The upper run of a 12B roller chain slides along a channel in a pallet fork and needs support between its two end wheels, so that it does not sag.

Heights are from the channel's floor, lengths from its middle:
- The channel is 44 mm wide; its floor is 18 mm thick.
- The taut chain's pins run 39 mm up. Its rollers are 12.07 mm in diameter, with 11.68 mm between the inner plates. The plates reach 8 mm below the pins.
- M5 × 30 countersunk screws come up through the floor at ±120, 360 and 600 mm, on the centre line. The slide to which the channel is screwed covers their heads.
- The end wheels, of 67 mm radius, are centred at ±732 mm, 34 mm below the floor, and may move 2 mm inward.

Load: the chain's own weight, at up to 330 mm/s. 240 a year.

Chain plates should not scrape, so the rollers must carry the run. A bar 10 mm wide fits between the inner plates with 0.8 mm on each side. It stands 32.8 mm high, about 0.1 mm under the rollers of a taut chain, so it supports the chain without lifting it.

At 1320 mm long it ends about 11 mm from the wheels, even with these moved inward. The last 20 mm at each end slope down by 2 mm, so that arriving rollers do not strike a square edge.

I saw it from C45 flat bar. The load is small, but the same edge is rolled over in every cycle, so it is induction-hardened and ground. Six M5 holes are tapped 14 mm deep in the back for the 12 mm of screw that comes through the floor. Screwed on, a worn rib can be replaced, but the channel must first come off its slide to bare the screws' heads.

CAD program (FreeCAD, mm):

```python
"""Chain rib. Carries the transfer chain's upper run."""

import math
import FreeCAD as App
import Part
from FreeCAD import Vector

PITCH = {3: 0.5, 4: 0.7, 5: 0.8, 6: 1, 8: 1.25, 10: 1.5, 12: 1.75}
TAP_DEPTH = {3: 8, 4: 10, 5: 10, 6: 13, 8: 15, 10: 19}  # blind holes are drilled three pitches deeper


def both(*values):
    """The values on both sides of the middle."""
    return sorted({s * v for v in values for s in (-1, 1)})


CHAIN_12B = (19.05, 12.07, 11.68, 1.9, 16.1, 5.72, 22.7, 4.6)
CHAIN_STRETCH = 0.0008
CHAIN_PITCH, CHAIN_ROLLER = CHAIN_12B[0] * (1 + CHAIN_STRETCH), CHAIN_12B[1]
WHEEL_LINKS = 24
WHEEL_R = CHAIN_PITCH / 2 / math.sin(math.pi / WHEEL_LINKS)
WHEEL_Z = 236
SPINE_FLOOR = 270
RAIL_L, RAIL_W, RAIL_RAMP = 1320, 10, (20, 2)  # the chain's rollers run on the rib's upper edge; length and drop of its sloping ends
RAIL_SCREW_X, RAIL_THREAD = both(120, 360, 600), 14  # M5
RIB_Z = WHEEL_Z + WHEEL_R - CHAIN_ROLLER / 2 - 0.2
DOWN = Vector(0, 0, -1)
FLIP = App.Rotation(Vector(1, 0, 0), 180)


def mirrored(half):
    """A whole outline from its right half."""
    return half + [(-u, v) for u, v in reversed(half)]


def hole(d, depth):
    """A flat-bottomed hole, down from the origin."""
    return Part.makeCylinder(d / 2, depth, Vector(0, 0, 0), DOWN)


def tapped(d, depth=None):
    """A blind tapped hole, down from the origin."""
    depth = depth or TAP_DEPTH[d]
    return hole(d, depth).fuse(hole(d - PITCH[d], depth + 3 * PITCH[d])).removeSplitter()


def below(z, points):
    return [App.Placement(Vector(x, y, z), FLIP) for x, y in points]


RAIL_SCREWS = [(x, 0) for x in RAIL_SCREW_X]
RIB_H = RIB_Z - SPINE_FLOOR
high = RIB_H

end, (run, drop) = RAIL_L / 2, RAIL_RAMP
outline = mirrored([(end, 0), (end, high - drop), (end - run, high)])
points = [Vector(x, -RAIL_W / 2, z) for x, z in outline]
rail = Part.Face(Part.makePolygon(points + points[:1])).extrude(Vector(0, RAIL_W, 0))
screw = tapped(5, RAIL_THREAD)
for place in below(0, RAIL_SCREWS):
    rail = rail.cut(screw.transformed(place.toMatrix()))

result = rail
Part.show(result)
```
